An upright wall parts an oven's hot chamber room from the control column on its right. Depths are from the cabinet's front, heights from the room floor, in mm.

- Reaches from depth 90 to the rear panels at 878.8, and from the floor sheet at 101.5 to the roof at 1299.
- Two rear panels meet 20 to the right of the wall. Each is screwed 10 from that seam, at heights 220 to 1180 in steps of 240.
- A base tube crosses at depth 798 to 838, up to height 151.5. The wall is lowered 25 in front of its place, then pushed back.
- Lines cross the seam at depth 853, fitted from behind: 22 tubes at heights 527 (sloping 20°) and 677 (6°), a 6.35 tube at 1134 (41°), a 5 mm sensor bulb at 278.
- Switchgear, 4 kg: fixed at depths 290 and 780, heights 820 and 1110; lower edge at 800.
- The chamber's probe, at depth 420 and height 475, must be reachable from the right.
- The roof's rear flange hangs down to height 1280. The roof is screwed to the wall at depths 285 and 685, height 1255; the floor takes screws 11 to the right of the wall, at depths 190, 460 and 730.
- Cables pass in grommets, at depth/height 594/1274 (heaters, 30 hole), 185/475 (probe, 12) and 140/130 (lamps, 12). Six M5 earth studs sit at 760/775, 760/225, 790/200, 760/380, 790/330 and 560/200.
- 150 a year.

Almost everything here has to get past the wall, so its cut-outs decide its shape. It is 1.2 mm DC01, laser cut, folded and powder coated; 4 kg of switchgear asks for no more.

The tubes and the sensor line come in from behind. Closed holes would have to be threaded over them, so the wall has four notches open to the rear. The lower rear corner is cut out too, from depth 796 and up to height 153.5, so that the wall slides back over the base tube.

The rear edge is folded 41 mm to the right. One flange thus takes the screws of both rear panels, on either side of their seam. A foot folded the same way is screwed to the floor at three places.

The service opening, 460 × 450, surrounds the probe. It ends at height 760, so a cover with an 18 mm lap still clears the switchgear by 22.

CAD program (CadQuery, mm):

```python
"""Partition."""

import math
import cadquery as cq

SIDES = (-1, 1)
T = 1.5  # sheets that carry
THIN = 1.2  # walls
COVER_T = 1
PILOT = 3.3
CLEAR = {4: 4.5, 4.2: 5, 5: 5.5, 6: 6.6, 8: 9}
WIDTH, DEPTH, HEIGHT = 1118, 880, 1200
FRONT_W = 948  # front surround and door
STEP = 90  # the control column stands back
Z0 = 100  # height of the casters
Z1, ZC, XC = Z0 + HEIGHT, Z0 + HEIGHT / 2, FRONT_W / 2
WALL_Z = (Z0 + T, Z1 - COVER_T)
REAR_Y = DEPTH - THIN  # face of the rear flanges
REAR_FLANGE = 20
SPLIT_X = FRONT_W + REAR_FLANGE  # seam between back panel and port panel
COLUMN_X, COLUMN_Y = (FRONT_W + WIDTH) / 2, (STEP + DEPTH) / 2
HOOD_FLANGE_Y, HOOD_SCREW_Y = (170, 750), (190, 460, 730)  # the walls are one hood, lowered over the chamber and screwed to the floor
REAR_SCREW_Z = [ZC + 240 * k for k in range(-2, 3)]
CLEAT_Z = 1255
PARTITION_CLEAT_Y = [COLUMN_Y + 200 * s for s in SIDES]
LAP, LAP_PITCH = 18, 370  # a hatch overlaps its opening; its screws stand no further apart than this
PARTITION_OPENING, PARTITION_OPENING_AT = (460, 450), (500, 535)  # for the probe and the heaters' nuts on the chamber's right side; the insulation boards and heater strips there go out through the roof
CASTER_IN = 62
CASTER_SEAT_T = 10
BOX = 40
BASE_Z = Z0 + T + CASTER_SEAT_T + BOX / 2
BASE_TOP = BASE_Z + BOX / 2
BEARER_Y = (12, DEPTH - CASTER_IN - BOX / 2)
BACK_PITCH = 250
BACK_RIBS = [BACK_PITCH * k for k in (-1, 0, 1)]
BULB_D = 5
GAUGE_Z = 1190
VENT_Z = 670
VACUUM_Z = 550
SWITCH_Z = 278
TUBE, GAUGE_TUBE = (22, 1.5, 44), (6.35, 0.9, 20)  # diameter, wall, bend radius
STUB_X, TUBE_Y = 280, 853  # a stub goes out through each back rib, and brings its nut within reach of the spanner
GEAR_STUDS = [(y, z) for y in (290, 780) for z in (820, 1110)]
EARTH_STUD, BOND_STUD, PANEL_STUD = (760, 775), (760, 225), (790, 200)  # in the partition, for supply, chamber and service panel: y, z
REAR_STUDS = [(760, 380), (790, 330)]  # in the partition, for back panel and port panel: y, z
BASE_STUD = (560, 200)
HEATER_GROMMET, PROBE_GROMMET, LAMP_GROMMET = (594, 1274), (185, 475), (140, 130)  # in the partition: y, z


def block(x, y, z):
    """A box; each size is a pair of ends."""
    sizes = [b - a for a, b in (x, y, z)]
    return cq.Workplane("XY", origin=(x[0], y[0], z[0])).box(*sizes, centered=False)


def folded(sheet, outer, inner):
    """Rounds the bend of a folded sheet, given a point on its outer and on its inner edge; the inner radius is the thickness."""
    sheet = sheet.edges(cq.selectors.NearestToPointSelector(outer)).fillet(2 * THIN)
    return sheet.edges(cq.selectors.NearestToPointSelector(inner)).fillet(THIN)


def lap_screws(opening):
    """Evenly spaced spots round an opening, in the middle of its hatch's lap."""
    w, h = (side + LAP for side in opening)
    across, up = (math.ceil(side / LAP_PITCH) for side in (w, h))
    return [(round(w * (i / across - 0.5)), round(h * (k / up - 0.5))) for i in range(across + 1) for k in range(up + 1) if i in (0, across) or k in (0, up)]


PARTITION_LAP = lap_screws(PARTITION_OPENING)


def crossing(stub_z, run, d):
    """The notch, as depths and heights, by which a line from the chamber's back to the column passes the partition and its flange."""
    run_x, run_z = run
    z = round(ZC + stub_z + run_z * (SPLIT_X - XC - STUB_X) / run_x)
    room = round((d / 2 * math.hypot(run_x, run_z) + REAR_FLANGE * abs(run_z)) / run_x + 4)
    return (TUBE_Y - round(d / 2 + 5), DEPTH), (z - room, z + room)


RUNS = [(COLUMN_X - XC - STUB_X, z - ZC - rib) for rib, z in zip(BACK_RIBS, (VACUUM_Z, VENT_Z, GAUGE_Z))]  # across the back, from stub to column

face, foot = FRONT_W - THIN, WALL_Z[0]
notches = [*map(crossing, BACK_RIBS, RUNS, (TUBE[0], TUBE[0], GAUGE_TUBE[0])), crossing(SWITCH_Z - ZC, (1, 0), BULB_D)]


def holes(d, spots):
    """Cutters for holes through the partition, at (y, z) spots."""
    return cq.Workplane("YZ", origin=(face, 0, 0)).pushPoints(spots).circle(d / 2).extrude(THIN)


wall = (
    cq.Workplane("XY", origin=(0, 0, foot))
    .polyline([
        (SPLIT_X + REAR_FLANGE, REAR_Y),
        (face, REAR_Y),
        (face, STEP),
        (FRONT_W, STEP),
        (FRONT_W, REAR_Y - THIN),
        (SPLIT_X + REAR_FLANGE, REAR_Y - THIN),
    ])
    .close()
    .extrude(WALL_Z[1] - foot)
)
middle = sum(WALL_Z) / 2
wall = folded(wall, (face, REAR_Y, middle), (FRONT_W, REAR_Y - THIN, middle))
wall = wall.cut(block((XC, WIDTH), (HOOD_FLANGE_Y[0] - 2, HOOD_FLANGE_Y[1] + 2), (Z0, foot + 3 * THIN)))  # bend reliefs

flange = (
    cq.Workplane("XZ", origin=(0, HOOD_FLANGE_Y[1], 0))
    .polyline([
        (face, foot + 4 * THIN),
        (face, foot),
        (SPLIT_X, foot),
        (SPLIT_X, foot + THIN),
        (FRONT_W, foot + THIN),
        (FRONT_W, foot + 4 * THIN),
    ])
    .close()
    .extrude(HOOD_FLANGE_Y[1] - HOOD_FLANGE_Y[0])
)
middle = sum(HOOD_FLANGE_Y) / 2
wall = wall.union(folded(flange, (face, middle, foot), (FRONT_W, middle, foot + THIN)))
wall = wall.cut(
    cq.Workplane("XY", origin=(0, 0, foot))
    .pushPoints([(FRONT_W + 11, y) for y in HOOD_SCREW_Y])
    .circle(CLEAR[4.2] / 2)
    .extrude(THIN)
)

wall = wall.cut(block((XC, WIDTH), (REAR_Y - 5, DEPTH), (Z1 - REAR_FLANGE - 1, Z1)))  # room for the roof's flange
wall = wall.cut(block((XC, WIDTH), (BEARER_Y[1] - 2, DEPTH), (Z0, BASE_TOP + 2)))  # slides over the base's rear tube
for notch in notches:  # the tubes and the capillary go in from behind
    wall = wall.cut(block((XC, WIDTH), *notch))

wall = (
    wall.cut(holes(5, [*GEAR_STUDS, EARTH_STUD, BOND_STUD, PANEL_STUD, *REAR_STUDS, BASE_STUD]))
    .cut(holes(30, [HEATER_GROMMET]))
    .cut(holes(12, [PROBE_GROMMET, LAMP_GROMMET]))
    .cut(holes(CLEAR[4.2], [(y, CLEAT_Z) for y in PARTITION_CLEAT_Y]))
)

# An opening, and the pilot holes for its hatch
hatch = cq.Workplane("YZ", origin=(FRONT_W, *PARTITION_OPENING_AT))
wall = wall.cut(hatch.rect(*PARTITION_OPENING).extrude(2 * T, both=True).edges("|X").fillet(5))
wall = wall.cut(hatch.pushPoints(PARTITION_LAP).circle(PILOT / 2).extrude(2 * T, both=True))

rear_pilots = (
    cq.Workplane("XZ", origin=(0, DEPTH, 0))
    .pushPoints([(x, z) for x in (SPLIT_X - 10, SPLIT_X + 10) for z in REAR_SCREW_Z])
    .circle(PILOT / 2)
    .extrude(4)
)
wall = wall.cut(rear_pilots)

result = wall
```
